- Job: carry 75 A continuously through the lid of a sealed LFP cell, from the positive connector inside to a busbar outside.
- Datum: the lid's underside, on the pole's axis. The lid is 3 mm thick with a 17.6 mm hole.
- Busbar: aluminium, laser-welded to a round face 16 mm across, 7.1 mm up. The welder's clamp presses down with 300 N.
- Connector: 1.2 mm aluminium sheet, laser-welded from below, its top face 4 mm down.
- Seal: a rubber ring, 16 mm bore and 21 mm outside, with a sleeve in the lid's hole. It must be squeezed from 2.2 to 1.5 mm.
- Round the ring lies a 1.5 mm washer, 27 mm square with R6 corners and a 24.2 mm bore.
- A glass-filled PPS collar is moulded round the pole, from 2.5 to 6.8 mm up. It alone holds the pole up.
- An insulator with a 28.2 mm square window is later passed over the inner end.
- Electrolyte inside, dry air outside, 15 years. Yearly need: 2,000,000.

Both welds are to aluminium, and copper would dissolve in the electrolyte at the positive's potential. Soft 1050 aluminium conducts well and can be cold-headed. Cutting the pole from 27 mm square bar would turn over half the metal into chips.

The flange enters from below and squeezes the ring until it stops on the washer. It follows the washer's square outline, which gives 238 mm² of contact outside the 24.2 mm bore. A 27 mm round flange would have 113 mm². Its 2.5 mm thickness reaches the connector.

The clamp and the squeezed ring both push the pole down, and a plain shank could slide in the collar. A groove 1.5 mm wide and 1 mm deep lets the plastic lock in. Between the knurl's notches its shoulder has 45 mm², so 300 N gives 6.7 MPa. The heading die cannot form this undercut, so it is turned afterwards, with the seal face.

A plain round shank could also turn in the collar, and from 5° on the flange would catch in the insulator's window. A straight knurl on both sides of the groove prevents this: 63 notches, 0.2 mm deep and 0.8 mm apart, from 2.8 to 6.5 mm up. They end 0.3 mm inside the collar, so that the mould shuts on plain metal and the ring's sleeve lies on it. Over 2.2 mm of length their flanks offer 28 mm², so each 1 N·m presses the plastic with 4.6 MPa. The knurl is rolled before the groove is turned, and its crests are skimmed to 16 mm, so that they don't scratch the ring.

At the groove 14 mm of diameter remains, or 154 mm²: 75 A is 0.5 A/mm². A 0.2 mm chamfer leads the ring on.

CAD program (build123d, mm):

```python
"""Positive pole; z = 0 is the flange's underside, 4 mm below the lid's underside."""

from build123d import *

HEIGHT = 140
FILM = 0.1
PATCH_T = 0.5
LID_TOP = HEIGHT - PATCH_T - FILM
LID_T = 3
LID_Z = LID_TOP - LID_T
POLE_D = 16
POLE_TOP = HEIGHT + 3.5
POLE_CHAMFER = 0.2  # leads the ring on
GROOVE_D, GROOVE_W, GROOVE_Z = 14, 1.5, LID_TOP + 1  # the collar locks in here
KNURL_N, KNURL_DEPTH = 63, 0.2  # keeps the pole from turning in its collar
KNURL_Z, KNURL_L = LID_TOP - 0.2, 3.7  # across the groove, ending 0.3 inside the collar
FLANGE_W, FLANGE_R, FLANGE_T = 27, 6, 2.5
STOP_T = 1.5
POLE_Z = LID_Z - STOP_T - FLANGE_T

with BuildPart() as pole:
    with BuildSketch():
        RectangleRounded(FLANGE_W, FLANGE_W, FLANGE_R)
    extrude(amount=FLANGE_T)
    with BuildSketch():
        Circle(POLE_D / 2)
    extrude(amount=POLE_TOP - POLE_Z)
    chamfer(pole.edges().group_by(Axis.Z)[-1], POLE_CHAMFER)
    with BuildSketch(Plane.XY.offset(GROOVE_Z - POLE_Z)):
        Circle(POLE_D / 2)
        Circle(GROOVE_D / 2, mode=Mode.SUBTRACT)
    extrude(amount=GROOVE_W, mode=Mode.SUBTRACT)
    with BuildSketch(Plane.XY.offset(KNURL_Z - POLE_Z)):  # squares set on edge cut V notches
        with PolarLocations(POLE_D / 2, KNURL_N):
            Rectangle(KNURL_DEPTH * 2**0.5, KNURL_DEPTH * 2**0.5, rotation=45)
    extrude(amount=KNURL_L, mode=Mode.SUBTRACT)

result = pole.part
```
